- A swivel between a small camera and the tube that carries it: pan 90 degrees each way, tilt 0 to 60 degrees down, both set by hand and held by friction.
- Datum: the tilt axis, 14 mm above the tube's top.
- Tube: 16 mm outside; bore 13.5 mm for the first 10 mm, then a short taper to 12 mm. A slot 3.6 mm high, 6 mm down, runs just over half-way round.
- Camera: its recess is 16.1 mm wide and clears 8.3 mm above the axis. Its two flanks come to 8 mm from the axis at the ends of the tilt and must stop there. An M4 screw enters from each side.
- Its lead, 3 mm thick with a plug of 5 x 2.8 mm, must pass down the middle.
- Load: 20 N sideways, 53 mm above the tilt axis.
- 200 a year, used by the sea.

The plug measures 5.7 mm across its corners, so a 6 mm hole goes right through, and everything else is built round it. The stem is turned from 20 mm 6061-T6 bar, its head is milled, and it is anodised.

The head is 16 mm wide each way with a round top of 8 mm radius, so it fits the recess and its flat sides stop the camera's flanks. A 7 mm slot makes it a fork and gives the lead room to bend as the camera tilts. Each cheek keeps 4.5 mm for an M4 thread.

Below, a 13.2 mm step runs in the wide part of the bore and an 11.7 mm shank in the narrow part, 28 mm of guide in all. 20 mm down, a groove of 8.8 mm takes an 8.5 x 2 O-ring. The bore squeezes it by 0.4 mm a side, and that is the pan's friction. The wall under the groove is 1.4 mm, but the load there makes only about 8 MPa.

An M3 thread in the step takes a set screw that runs in the tube's slot, holds the stem in and ends the pan.

The part in CadQuery (millimetres):

```python
"""Pan stem."""

import cadquery as cq

TOP_D = 16
THIN_WALL = 2
LOOSE_FIT = 0.3
LEAD_IN = 0.5
RING_GROOVE = 2.6
RING_DEPTH = 1.6
STEM_HEAD, STEM_DROP, STEM_L, STEM_WAY, STEM_SLOT = 16, 14, 28, 6, 7
PAN_RING_AT = 20
PAN_SCREW = 3
PAN_SCREW_AT = 6
PAN_RELIEF_D = 13.5
PAN_RELIEF_L = 10

TOP_BORE = TOP_D - 2 * THIN_WALL
STEM_D, STEM_STEP_D, STEM_STEP_Z, STEM_BAR = TOP_BORE - LOOSE_FIT, PAN_RELIEF_D - LOOSE_FIT, -STEM_DROP - PAN_RELIEF_L, 20
GROOVE_D, GROOVE_Z = TOP_BORE - 2 * RING_DEPTH, -STEM_DROP - PAN_RING_AT - RING_GROOVE / 2
STEM_PROFILE = [(0, -STEM_DROP - STEM_L), (STEM_D / 2 - LEAD_IN, -STEM_DROP - STEM_L), (STEM_D / 2, LEAD_IN - STEM_DROP - STEM_L),
                (STEM_D / 2, STEM_STEP_Z), (STEM_STEP_D / 2, STEM_STEP_Z + (STEM_STEP_D - STEM_D) / 2), (STEM_STEP_D / 2, -STEM_DROP),
                (STEM_BAR / 2, -STEM_DROP), (STEM_BAR / 2, STEM_HEAD / 2), (0, STEM_HEAD / 2)]
STEM_SLOT_Z, PAN_SCREW_Z = -9, -STEM_DROP - PAN_SCREW_AT


def make_pan_stem():
    """Its O-ring keeps the pan by friction; its step runs in the tube's relief. A screw in the tube's slot keeps it in, and ends the pan."""
    stem = cq.Workplane("XZ").polyline(STEM_PROFILE).close().revolve(360, (0, 0, 0), (0, 1, 0))
    head = (
        cq.Workplane("YZ")
        .moveTo(-STEM_HEAD / 2, -STEM_DROP - STEM_L)
        .lineTo(STEM_HEAD / 2, -STEM_DROP - STEM_L)
        .lineTo(STEM_HEAD / 2, 0)
        .threePointArc((0, STEM_HEAD / 2), (-STEM_HEAD / 2, 0))
        .close()
        .extrude(STEM_HEAD / 2, both=True)
    )
    groove = (
        cq.Workplane("XY", origin=(0, 0, GROOVE_Z))
        .circle(STEM_D)
        .circle(GROOVE_D / 2)
        .extrude(RING_GROOVE)
    )
    slot = cq.Workplane("XY", origin=(0, 0, STEM_SLOT_Z)).box(
        STEM_SLOT, STEM_BAR, STEM_BAR, centered=(True, True, False)
    )
    way = cq.Workplane("XY").circle(STEM_WAY / 2).extrude(STEM_DROP + STEM_L + STEM_HEAD, both=True)
    pin = cq.Workplane("YZ").circle(4 / 2).extrude(STEM_HEAD / 2, both=True)
    screw = (
        cq.Workplane("XZ", origin=(0, 0, PAN_SCREW_Z))
        .circle(PAN_SCREW / 2)
        .extrude(-STEM_STEP_D / 2)
    )
    return stem.intersect(head).cut(groove).cut(slot).cut(way).cut(pin).cut(screw)


result = make_pan_stem()
```
